Inside an encoder, one piece has to aim the LED, carry the main board and keep dust off a spinning glass disc. Heights z are from the body's front face; the optics lie at 0°.

- Body: flat at z 13, with a round boss 28.6 across up to z 15.3. M2 threads at radius 16.4, at 60°, 180° and 300°.
- Disc: 27.6 across, top at z 16.4, turning.
- LED: a 4.7 can at radius 11.6, hanging from the main board down to z 17.
- Main board: underside z 20.5, central hole 13.8.
- Shaft tail: 11 across up to z 30.5, turning; loose wires lie round it.
- Sensor board, 0.8 thick on z 13, outside the boss over ±39°, with a tongue 6.4 wide that runs in through a channel in the boss at 0°. Its screw heads (4 across, 1.6 high) stand at radius 16.6, ±29°, and a header 2.1 × 10.2 at radius 16.8.
- Cover: 38 inside, with the inner face of its end wall at z 31.

It sees up to 70 °C plus the circuit's own heat. 50,000 a year.

One moulding does all three jobs. Glass-filled PBT holds its shape in the warmth and under the screws' clamping, and black stops stray light.

A 28.8 bore fits over the boss with 0.1 a side and a lead-in, which centres the piece. The deck, 1 mm thick from z 17 to 18, clears the disc by 0.6. The LED drops through a 4.8 hole in a short socket, with a countersunk mouth to guide it.

Three 4.2 posts rise to z 20.5. The M2 screws run through them to the body, so one set clamps board and holder.

Round the shaft a sleeve reaches z 30.5. Its bore is 11.5 at the end and widens inwards with the draft, leaving 0.25 to 0.37 a side: a long gap against dust, and a fence for the wires. It passes through the board's central hole.

The rim is cut back over the sensor board, with notches that clear its screw heads. Walls are 0.8 to 1 mm with 0.5° of draft, for a straight-pull mould.

The part in OpenSCAD (millimetres):

```openscad
// LED holder. A dust cap over the disc, with three posts for the main board, a socket for the LED, and a sleeve
// that keeps dust and wires off the shaft; it parts at the deck's top.

$fn = 120;
eps = 0.01;

HOUSING_L = 32;
LEAD_IN = 0.3;
COVER_T = 1;
BODY_L = 13;
TAIL_D = 11;
END_Z = HOUSING_L - COVER_T - 0.5;
SLEEVE_BORE = TAIL_D + 0.5;
SLEEVE_D = 13.3;
OPTIC_R = 11.6;
RING_D = 28.6;
LED_D = 4.7;
POST_R = 16.4;
M2_CLEAR = 2.2;
POST_ANGLES = [60, 180, 300];
SENSOR_SCREW_ANGLES = [-29, 29];
SENSOR_T = 0.8;
SENSOR_HALF = 39;
TONGUE_W = 6.4;
CHANNEL_W = TONGUE_W + 0.4;
BOARD_Z = 20.5;
HOLDER_WALL = 1;
HOLDER_BORE = RING_D + 0.2;
DECK_Z = 17;
POST_D = 4.2;
DRAFT = 0.5;

top = DECK_Z + HOLDER_WALL;
rim = HOLDER_BORE / 2 + HOLDER_WALL;
slope = tan(DRAFT);
skirt_h = top - BODY_L;
web_r = 1;      // fillet between a post and the rim
root_r = 0.3;   // fillet at the deck
arc_steps = 8;

function polar(r, angle) = [r * cos(angle), r * sin(angle)];

// Post on the x axis, widest at the parting plane
module post() {
    translate([POST_R, 0, 0])
        rotate_extrude()
            polygon([
                [0, BODY_L],
                [POST_D / 2 - skirt_h * slope, BODY_L],
                [POST_D / 2, top],
                [POST_D / 2 - (BOARD_Z - top) * slope, BOARD_Z],
                [0, BOARD_Z]
            ]);
}

// Fills the corner between the rim and one side of a post
module web() {
    to_rim = rim + web_r;
    to_post = POST_D / 2 + web_r;
    angle = acos((pow(to_rim, 2) + pow(POST_R, 2) - pow(to_post, 2)) / (2 * to_rim * POST_R));
    centre = polar(to_rim, angle);
    difference() {
        translate([0, 0, BODY_L])
            linear_extrude(skirt_h)
                polygon([[0, 0], [POST_R, 0], centre]);
        translate([centre[0], centre[1], BODY_L - eps])
            cylinder(r1 = web_r + (skirt_h + eps) * slope, r2 = web_r - eps * slope, h = skirt_h + 2 * eps);
    }
}

// Drafted boss on the deck, with a fillet at its root
module boss(r, h) {
    centre = r - root_r * slope + root_r / cos(DRAFT);
    translate([0, 0, top])
        rotate_extrude()
            polygon(concat(
                [[0, -eps], [centre, -eps]],
                [for (i = [0 : arc_steps])
                    [centre, root_r] + polar(root_r, 270 - i * (90 - DRAFT) / arc_steps)],
                [[r - h * slope, h], [0, h]]
            ));
}

// Space under the deck, with a fillet around its ceiling
module cavity() {
    centre_z = DECK_Z - root_r;
    centre = HOLDER_BORE / 2 - (centre_z - BODY_L) * slope - root_r / cos(DRAFT);
    rotate_extrude()
        polygon(concat(
            [[0, BODY_L - eps], [HOLDER_BORE / 2 + eps * slope, BODY_L - eps]],
            [for (i = [0 : arc_steps])
                [centre, centre_z] + polar(root_r, DRAFT + i * (90 - DRAFT) / arc_steps)],
            [[0, DECK_Z]]
        ));
}

module led_hole() {
    sink_h = (LEAD_IN - 0.05) / tan(30);
    translate([OPTIC_R, 0, 0]) {
        translate([0, 0, BODY_L])
            cylinder(r = LED_D / 2 + 0.05, h = top + 1.5 - BODY_L + eps);
        translate([0, 0, top + 1.5 - sink_h])
            cylinder(r1 = LED_D / 2 + 0.05, r2 = LED_D / 2 + LEAD_IN + eps * tan(30), h = sink_h + eps);
    }
}

difference() {
    union() {
        translate([0, 0, BODY_L])
            cylinder(r1 = rim - skirt_h * slope, r2 = rim, h = skirt_h);
        for (a = POST_ANGLES)
            rotate([0, 0, a]) {
                post();
                web();
                mirror([0, 1, 0]) web();
            }
        translate([OPTIC_R, 0, 0])
            boss(LED_D / 2 + HOLDER_WALL, 1.5);
        boss(SLEEVE_D / 2, END_Z - top);
    }

    cavity();

    // lead-in for the body's ring
    translate([0, 0, BODY_L - eps])
        cylinder(r1 = HOLDER_BORE / 2 + 0.2 + eps / 2, r2 = HOLDER_BORE / 2 - 0.2, h = 0.8 + eps);

    // bridges the sensor board
    translate([0, 0, BODY_L - eps])
        linear_extrude(SENSOR_T + 0.2 + eps)
            polygon([[0, 0], polar(30, -SENSOR_HALF - 1), polar(30, SENSOR_HALF + 1)]);

    // notches, which that board's screw heads and header close
    translate([0, 0, BODY_L - eps])
        linear_extrude(2.6 + eps) {
            for (a = SENSOR_SCREW_ANGLES)
                rotate(a) translate([rim, 0]) square([3, 3.8], center = true);
            translate([rim, 0]) square([4, CHANNEL_W], center = true);
        }

    // sleeve's bore, wider towards the body
    translate([0, 0, BODY_L])
        cylinder(r1 = SLEEVE_BORE / 2 + (END_Z - BODY_L) * slope,
                 r2 = SLEEVE_BORE / 2 - eps * slope,
                 h = END_Z - BODY_L + eps);

    for (a = POST_ANGLES)
        rotate([0, 0, a]) translate([POST_R, 0, 0])
            cylinder(d = M2_CLEAR, h = HOUSING_L);

    led_hole();
}
```
